An underwater inspection vehicle hangs its electronics pod under two steel box beams. This piece gives each hanging stud its hold in a beam.

- Beam: 316 box section, 25 x 25 mm, wall 2 mm, with a 14 mm hole through top and bottom walls.
- Stud: M6, entering from below and engaging 15 mm from the beam's underside.
- A foam float lies on the beam's top face and stays there when the pod is taken down, so nothing may be reached from above or stand proud.
- Load: a pull of 300 N from pod and instruments when hoisted, and up to 7 kN when the nut is tightened. The thin walls must not be crushed.
- Sea water, inside and out.
- 120 a year.

The stud needs a deep thread that works from below only, in a beam whose 2 mm walls would hold barely two turns. A solid plug through both walls gives that depth and ties the walls together.

It is turned from 316 bar, which welds to the beam without a second metal in the sea. At 13.8 mm it drops into the 14 mm holes, and at 25 mm it ends flush with both faces. A 1.5 mm chamfer at each end holds the weld, which can be dressed flat for the float to lie on.

The M6 thread is 17 mm deep, 2 mm more than the stud uses, and its core runs three pitches deeper for the tap. The hole is blind, as nothing is reached from the top. With 15 mm engaged, two and a half diameters, the stud and not the thread sets the limit at 7 kN.

The model, in OpenSCAD:

```openscad
// Beam boss. Takes a hanging stud from below, so that the pod comes down with the float in place.

$fn = 96;
eps = 0.01;

TUBE_D = 25;
BEAM_SLEEVE_D = 14;  // diameter of the beam's holes
BOSS_THREAD = 15;    // length of stud engaged
COARSE = 1;          // pitch of M6

// A blind thread, with its core drilled three pitches deeper.
module tapped(d, deep, pitch) {
    core = d - pitch;
    end = deep + 3 * pitch;
    tip = core / 2 / tan(59);
    rotate_extrude()
        polygon([
            [0, eps], [d / 2, eps], [d / 2, -deep], [core / 2, -deep],
            [core / 2, -end], [0, -end - tip]
        ]);
}

module beam_sleeve() {
    r = (BEAM_SLEEVE_D - 0.2) / 2;
    c = 1.5;  // the welds fill the chamfers and are dressed flush
    rotate_extrude()
        polygon([
            [0, 0], [r - c, 0], [r, c],
            [r, TUBE_D - c], [r - c, TUBE_D], [0, TUBE_D]
        ]);
}

difference() {
    beam_sleeve();
    rotate([180, 0, 0]) tapped(6, BOSS_THREAD + 2, COARSE);
}
```
